Each gripper finger of a robot arm turns on its own shaft, driven by a bronze worm wheel. Along the axis from the wheel's middle, the wheel has a 14 mm bore from −10 to 10 mm and a keyway for a 5 × 5 × 16 mm key. It must not slide on the shaft. Two 12 mm bushes have flange faces at ±15.8 mm; the lower one sits in a blind seat that ends at −23.2 mm. The finger is 8 mm thick, with its underside at 25.5 mm, and has a 9 mm square hole. Seen from the finger's end, that square sits 3.5° clockwise from the keyway, so that one shaft suits both sides of the worm. If one finger jams it takes the whole drive, 50 N m at the motor's peak. The shaft turns through 60° in grease, with its top in the weather. Six are needed a year.

Torque sets the material. The square for the finger is the weakest section: on 8.92 mm flats a solid bar sees 50,000 / (0.208 × 8.92³) = 340 MPa, and the M5 thread down its middle raises that to about 365 MPa. That asks for an alloy steel, 42CrMo4, quenched and tempered: with a yield of 750 MPa it bears about 430 MPa in shear, while soft-annealed bar would twist. Bare, this steel rusts in the weather, so the square and the journal above the upper bush are coated with waterproof grease before the finger goes on, and again whenever it comes off. The thread stays free of grease: its screw is set in medium thread-locker, which holds it and keeps the water out.

All diameters are turned in one chucking so that they run true, then the square and the key seat are milled. The wheel slides on from below over a 14 mm seat until it meets a 17 mm collar at 10 mm, and a circlip at −10 mm holds it there. The journals are 11.96 mm for the 12 mm bushes. Shoulders at ±15.55 mm leave 0.25 mm to each flange, so the shaft turns freely but cannot wander.

The lower end stops 0.9 mm above its blind seat. The upper end stops 0.3 mm below the finger's top, so a screw and washer clamp the finger and not the shaft. The square has 0.08 mm of play, which lets the finger be fitted by hand.

The model, in build123d:

```python
"""Finger shaft."""

import math
from typing import NamedTuple
from build123d import *

PITCH = {3: 0.5, 4: 0.7, 5: 0.8, 6: 1, 8: 1.25, 20: 1.5}
LEAD_IN = 0.5
GASKET_GAP = 0.8
SLIP_FIT = 0.04
RAMP = 15
CIRCLIP = {10: (1, 9.6, 1.1, 3.3, 1.8), 12: (1, 11.5, 1.1, 3.3, 1.8), 14: (1, 13.4, 1.1, 3.5, 2.1), 25: (1.2, 23.9, 1.3, 4.4, 3)}  # DIN 471: thickness, groove, slot, lug, back
KEYWAY = {3: (3, 1.8, 1.4), 4: (4, 2.5, 1.8), 5: (5, 3, 2.3), 8: (7, 4, 3.3)}  # DIN 6885 by width: height, depth in shaft, depth in hub
BUSH = (12, 14, 7, 20, 1)  # flanged bush: bore, outside, length, flange, flange thickness


class Round(NamedTuple):
    """A turned piece along z. Each step is (diameter, z at which it ends[, its own bevel]), a bore of 0 is solid, a groove is (diameter, z, width)."""
    start: float
    outside: list
    inside: list = []
    grooves: list = []
    lead: float = LEAD_IN


class Gear(NamedTuple):
    module: float
    teeth: int
    z0: float
    z1: float
    backlash: float


GRIP_TEETH = Gear(1.5, 26, -7, 7, 0.15)  # throated
FRAME = (50, 116, 36)
GRIP_COVER_BOSS = 2
GRIP_COVER_Z = FRAME[2] / 2 + GASKET_GAP
BUSH_Z = GRIP_COVER_Z - GRIP_COVER_BOSS
GRIP_WHEEL = Round(-10, [(22, GRIP_TEETH.z0), (43, GRIP_TEETH.z1), (22, 10)], [(14, 10)], lead=0.4)
FINGER_T, FINGER_Z, SQUARE, SQUARE_FIT, FINGER_KEY = 8, 25.5, 9, 0.08, (5, 16)
SQUARE_TURN = 90 / GRIP_TEETH.teeth  # a quarter tooth off the keyway, so that one wheel and shaft suit both sides of the worm
FINGER_SHOULDER = BUSH_Z - BUSH[4] - 0.25
FINGER_SHAFT = Round(-22.3, [(12 - SLIP_FIT, -FINGER_SHOULDER), (14 - SLIP_FIT / 2, -GRIP_WHEEL.start), (17, FINGER_SHOULDER), (12 - SLIP_FIT, FINGER_Z + FINGER_T - 0.3)], [],
                     [(CIRCLIP[14][1], GRIP_WHEEL.start - CIRCLIP[14][2], CIRCLIP[14][2])], 0.4)


def stepped(start, steps, lead, inside=False):
    """The outline (r, z) of turned steps, with a lead-in on each corner that stands out; a low step in a bore is a ramp."""
    points, z0, out = [], start, -1 if inside else 1
    for k, (d, z1, *bevel) in enumerate(steps):
        for z, way, other in ((z0, 1, k - 1), (z1, -1, k + 1)):
            rise = round(out * (d - steps[other][0]) / 2, 3) if 0 <= other < len(steps) else math.inf
            if inside and 0.1 < rise <= 0.4:
                points.append((d / 2, z + way * rise / math.tan(math.radians(RAMP))))
                continue
            c = bevel[0] if bevel else min(lead, rise / 2, (z1 - z0) / 3) if d and rise > 0.4 else 0
            points += [(d / 2 - out * c, z), (d / 2, z + way * c)][::way] if c else [(d / 2, z)]
        z0 = z1
    return list(dict.fromkeys(points))


def half_section(piece):
    with BuildSketch(Plane.XZ) as section:
        bore = piece.inside or [(0, piece.outside[-1][1])]
        Polygon(*stepped(piece.start, piece.outside, piece.lead), *stepped(piece.start, bore, piece.lead, True)[::-1], align=None)
        for d, z, width in piece.grooves:
            with Locations((d / 2, z)):
                Rectangle(5, width, align=Align.MIN, mode=Mode.SUBTRACT)
    return section.sketch


DOWN = (Align.CENTER, Align.CENTER, Align.MAX)


def bore(d, depth, lead=0):
    Cylinder(d / 2, depth, align=DOWN, mode=Mode.SUBTRACT)
    if lead:
        Cone(d / 2, d / 2 + lead, lead, align=DOWN, mode=Mode.SUBTRACT)


def tap_drill(m):
    return round(m - PITCH[m] + 0.01, 1)


def tapped(m, depth):
    """A blind thread, drilled two pitches deeper."""
    bore(m, depth)
    bore(tap_drill(m), depth + 2 * PITCH[m])


def radial(radius, z, angles):
    """Places on a cylinder about z, each with its own z pointing outward."""
    return [Rot(0, 0, a) * Pos(radius, 0, z) * Rot(0, 90, 0) for a in angles]


def key_seat(d, key, z, angles=(0,)):
    """The outline of a closed keyway on a shaft along z, at the keyway's floor."""
    with BuildSketch(*radial(d / 2 - KEYWAY[key[0]][1], z, angles)) as seat:
        SlotOverall(key[1], key[0])
    return seat.sketch


with BuildPart() as shaft:
    revolve(half_section(FINGER_SHAFT), Axis.Z)
    extrude(key_seat(14, FINGER_KEY, 0), 5, mode=Mode.SUBTRACT)
    with BuildSketch(Plane.XY.offset(FINGER_Z)):  # coated with waterproof grease before the finger goes on, as is the journal from here down to the bush
        Circle(SQUARE)
        Rectangle(SQUARE - SQUARE_FIT, SQUARE - SQUARE_FIT, rotation=-SQUARE_TURN, mode=Mode.SUBTRACT)
    extrude(amount=FINGER_T, mode=Mode.SUBTRACT)
    with Locations((0, 0, FINGER_SHAFT.outside[-1][1])):
        tapped(5, 10)  # kept free of grease, for medium thread-locker

result = shaft.part
```
